- Job: the end piece of one half of a hollow ring float, on upper and lower halves alike.
- Datum: the ring's axis and the seam plane. Section centre at 4,370 mm radius; the joint between segments is at 0°.
- An 8 mm end plate fills the first 8 mm from the joint. The next shell begins at 10°, with the same section: 450 mm outside radius about a centre 60 mm above the seam, and seam flanges reaching 580 mm either side.
- M12 seam bolts at 4,890 mm radius (0.7° and 5.7°) and 3,850 mm (0.9° and 5.7°). A strap over the 10° edge adds one bolt at each radius, 38 mm short of that edge.
- On upper halves a former of 5 mm plate, 130 mm deep at the crown, is welded inside across the 10° edge, under the strap.
- A 45 mm threaded boss for air or drainage stands at the crown, at 3°.
- Load: 0.44 m of fresh water at the keel; the strap brings 3.3 kN.
- 36 a year. Another 108 shells a year share the section.

The section repeats on 144 shells a year, so one forming tool can serve them all, and this shell is simply a short one. I press it from 3 mm 5052-H32, which forms and welds well and stands fresh water. The blank is laser-cut, then trimmed and pierced after forming.

Water at 4.3 kPa on a 450 mm radius makes under 1 MPa of hoop stress, so strength in the skin isn't the issue; 3 mm is for welding and handling. The strap's load falls on the 10° edge. On upper halves the former spreads it into the skin; lower halves take it through the seam.

The crown runs into upright sides and turns out to the flanges with a 16 mm radius. The joint end stops 8 mm short for the end plate, and the other end leaves half of a 0.16 mm root gap. Six 13.5 mm holes take the seam bolts. A 45.2 mm hole at the crown lets the boss through for welding, and serves as a vent or a drain depending on which way up the shell lies.

The part in FreeCAD (millimetres):

```python
"""Left shell. The only shell with a port."""

import math
import FreeCAD as App
import Part
from FreeCAD import Vector


def sin(degrees):
    return math.sin(math.radians(degrees))


def cos(degrees):
    return math.cos(math.radians(degrees))


def tan(degrees):
    return math.tan(math.radians(degrees))


CLEAR = {3: 3.2, 4.2: 4.8, 6: 6.6, 6.3: 7, 8: 9, 10: 11, 12: 13.5, 16: 17.5}  # clearance holes
FLOAT_R, TUBE_R, RISE, FLANGE_W = 4370, 450, 60, 130  # the lower half mirrors the upper
SEGMENTS = 6
BAYS = 18
BAY, HALF_ARC = 360 / BAYS, 180 / SEGMENTS
SHELL_EDGES = (0, BAY / 2, HALF_ARC, HALF_ARC + BAY)
SHELL_T, SHELL_BEND, ROOT_GAP = 3, 16, 0.16
SEAM_BOLT_X, STRAP_BOLT_Y = 520, 38
FLANGE_STATIONS = (5.7, 14, 18, 22, 26)  # degrees from a joint
OUTER_BOLTS, INNER_BOLTS = (0.7, *FLANGE_STATIONS), (0.9, *FLANGE_STATIONS)
PORT_ANGLE = 3
PORT_L = 25
PORT_HOLE = 45.2
PORT_Z = RISE + TUBE_R - SHELL_T - 1
PORT_AT = (FLOAT_R * cos(PORT_ANGLE), FLOAT_R * sin(PORT_ANGLE))
END_T = 8


def hump(radius, top, reach, bend):
    """The edges of a profile of the float, from -x to +x: a round crown, upright sides and a flange each way."""
    def at(x, z):
        return Vector(FLOAT_R + x, 0, z)

    def flank(side):
        inset = bend * (1 - cos(45))
        return [
            Part.makeLine(at(side * reach, top), at(side * (radius + bend), top)),
            Part.Arc(at(side * (radius + bend), top), at(side * (radius + inset), top + inset), at(side * radius, top + bend)).toShape(),
            Part.makeLine(at(side * radius, top + bend), at(side * radius, RISE)),
        ]

    crown = Part.Arc(at(-radius, RISE), at(0, RISE + radius), at(radius, RISE)).toShape()
    return flank(-1) + [crown] + flank(1)[::-1]


SEAM_BOLTS = [(FLOAT_R + side * SEAM_BOLT_X, angle, 0) for side, angles in ((1, OUTER_BOLTS), (-1, INNER_BOLTS)) for angle in angles]
SEAM_BOLTS += [(FLOAT_R + side * SEAM_BOLT_X, angle, way * STRAP_BOLT_Y) for side in (1, -1) for angle, way in ((BAY / 2, -1), (BAY / 2, 1), (HALF_ARC, -1))]
SEAM_HOLES = [(r * cos(angle) - y * sin(angle), r * sin(angle) + y * cos(angle)) for r, angle, y in SEAM_BOLTS]


def shell_arc(k):
    return SHELL_EDGES[k + 1] - SHELL_EDGES[k]


def shell_holes(k):
    """The seam holes of the k-th shell from a joint, in its own coordinates."""
    turn = App.Rotation(Vector(0, 0, 1), -SHELL_EDGES[k])
    points = [turn.multVec(Vector(x, y, 0)) for x, y in SEAM_HOLES]
    return [p for p in points if 0 < p.y < p.x * tan(shell_arc(k))]


def float_shell(k):
    """The k-th shell from a joint, about the ring's axis."""
    arc = shell_arc(k)
    reach = TUBE_R + FLANGE_W
    outside = hump(TUBE_R, SHELL_T, reach, SHELL_BEND)
    inside = hump(TUBE_R - SHELL_T, 0, reach, SHELL_BEND + SHELL_T)
    left, right = [Part.makeLine(Vector(FLOAT_R + x, 0, 0), Vector(FLOAT_R + x, 0, SHELL_T)) for x in (-reach, reach)]
    section = Part.Face(Part.Wire(outside + [right] + inside[::-1] + [left]))
    shell = section.revolve(Vector(0, 0, 0), Vector(0, 0, 1), arc)

    # trim both ends parallel to their joints
    start, gap = (ROOT_GAP / 2 if k else END_T), ROOT_GAP / 2
    near, far = FLOAT_R - 2 * reach, FLOAT_R + 2 * reach
    corners = [Vector(near, start, -10), Vector(far, start, -10)]
    corners += [Vector(r * cos(arc) + gap * sin(arc), r * sin(arc) - gap * cos(arc), -10) for r in (far, near)]
    wedge = Part.Face(Part.makePolygon(corners + corners[:1])).extrude(Vector(0, 0, RISE + TUBE_R + 20))
    shell = shell.common(wedge)

    return shell.cut([Part.makeCylinder(CLEAR[12] / 2, 3 * SHELL_T, p - Vector(0, 0, 1.5 * SHELL_T)) for p in shell_holes(k)])


port = Part.makeCylinder(PORT_HOLE / 2, PORT_L, Vector(*PORT_AT, PORT_Z))

result = float_shell(0).cut(port)
Part.show(result)
```
